A grapple tine is a welded box that swings on a hinge pin. One boss in each side of the box carries the pin and makes it turn with the tine.

Distances from the tine's mid-plane:
- Side plate: 110 to 125 mm. A second plate inside it: 95 to 110 mm. Holes can be cut to suit.
- Hub sleeve, 100 mm in diameter, ends at 88 mm. A thrust ring, 100 mm across and 2.5 mm thick, is to be held in the boss with 0.5 mm of play to the sleeve.
- Pin: 59.8 mm. Its head is 10 mm thick, 84 mm in diameter, with a flat 35 mm from the axis. It must sit sunk and unable to turn. An identical outline closes the other end.
- Nothing beyond 150 mm, where trunks rub.
- 100 kN per boss.
- The tine is slid over the sleeve by crane.

480 a year.

100 kN needs bearing length close to the plates. The boss runs from 143 mm in to 89.5 mm, 53.5 mm in all. After the head's pocket and the reliefs the pin bears on about 38 mm: 100,000 / (59.8 × 38) = 44 MPa.

S355 hollow bar is turned in two steps. A Ø100 spigot goes through the side plate from inside, and a Ø116 collar stops against it and passes through the inner plate. Both plates are welded to it. The Ø60 bore is finished in line with its mate after the tine is welded.

The outer pocket is milled 10 mm deep to the head's outline plus 0.5 mm. Its flat keeps the pin from turning. A recess 1.5 mm deep in the inner face centres the bonded thrust ring.

A 5 mm chamfer on the collar's inner edge guides the hanging tine over the sleeve.

The part in CadQuery (millimetres):

```python
"""Hinge boss."""

import math

import cadquery as cq

LEAD = 1  # lead-in chamfer of bores and spigots
FORK_LEAD = 5  # chamfer on the collar's inner edge, which guides the tine onto the hub sleeve
BOX_W = 250
SIDE_T = 15
HINGE_D = 60
HEAD_T = 10
HEAD_PLAY = 0.5
HEAD_CORNER = 6
HINGE_HEAD = (84, 35)
HINGE_SPIGOT = 100
HINGE_COLLAR = 116
HINGE_PROUD = 18
SLEEVE_D = 100
SLEEVE_L = 176
SHIM_T = 2.5
SHIM_PLAY = 0.5
SHIM_SEAT, SHIM_SEAT_PLAY = 1.5, 0.6  # the recess in the hinge boss that a shim is bonded into
HINGE_FACE = BOX_W / 2 + HINGE_PROUD
HINGE_BOSS_L = HINGE_FACE - SLEEVE_L / 2 - SHIM_PLAY - SHIM_T + SHIM_SEAT


def turned(outline):
    """Revolves an outline of (radius, z) about z."""
    return cq.Workplane("XZ").polyline(outline).close().revolve(360, (0, 0, 0), (0, 1, 0))


def head_outline(head, grow=0):
    """A pin's head, its cap and their pockets: round, with a flat toward +y."""
    d, flat = head
    r, y = d / 2 + grow, flat + grow
    x = math.sqrt(r**2 - y**2)
    return cq.Workplane("XY").moveTo(-x, y).threePointArc((0, -r), (x, y)).close()


def boss_outline(spigot, collar_d, proud, length):
    """The outside of a boss, from its outer face at z = 0 to its inner face."""
    r, collar, shoulder = spigot / 2, collar_d / 2, -proud - SIDE_T
    return [(r - LEAD, 0), (r, -LEAD), (r, shoulder), (collar, shoulder), (collar, FORK_LEAD - length), (collar - FORK_LEAD, -length)]


def bore_mouth(d, end):
    """From a boss's inner face into its bore, through the shim's recess."""
    seat, floor = (SLEEVE_D + SHIM_SEAT_PLAY) / 2, end + SHIM_SEAT
    return [(seat, end), (seat, floor), (d / 2 + LEAD, floor), (d / 2, floor + LEAD)]


HINGE_BOSS = boss_outline(HINGE_SPIGOT, HINGE_COLLAR, HINGE_PROUD, HINGE_BOSS_L), bore_mouth(HINGE_D, -HINGE_BOSS_L), HINGE_D, HINGE_HEAD


def boss(outside, mouth, d, head):
    """Put into a side plate from within and welded on both sides. Its bore keeps stock, and is bored in line with its mate when the whole tine is welded."""
    body = turned([(0, 0), *outside, *mouth, (d / 2, -HEAD_T - LEAD), (d / 2 + LEAD, -HEAD_T), (0, -HEAD_T)])
    pocket = head_outline(head, HEAD_PLAY).extrude(-HEAD_T).edges("|Z").fillet(HEAD_CORNER)
    return body.cut(pocket)


result = boss(*HINGE_BOSS)
```
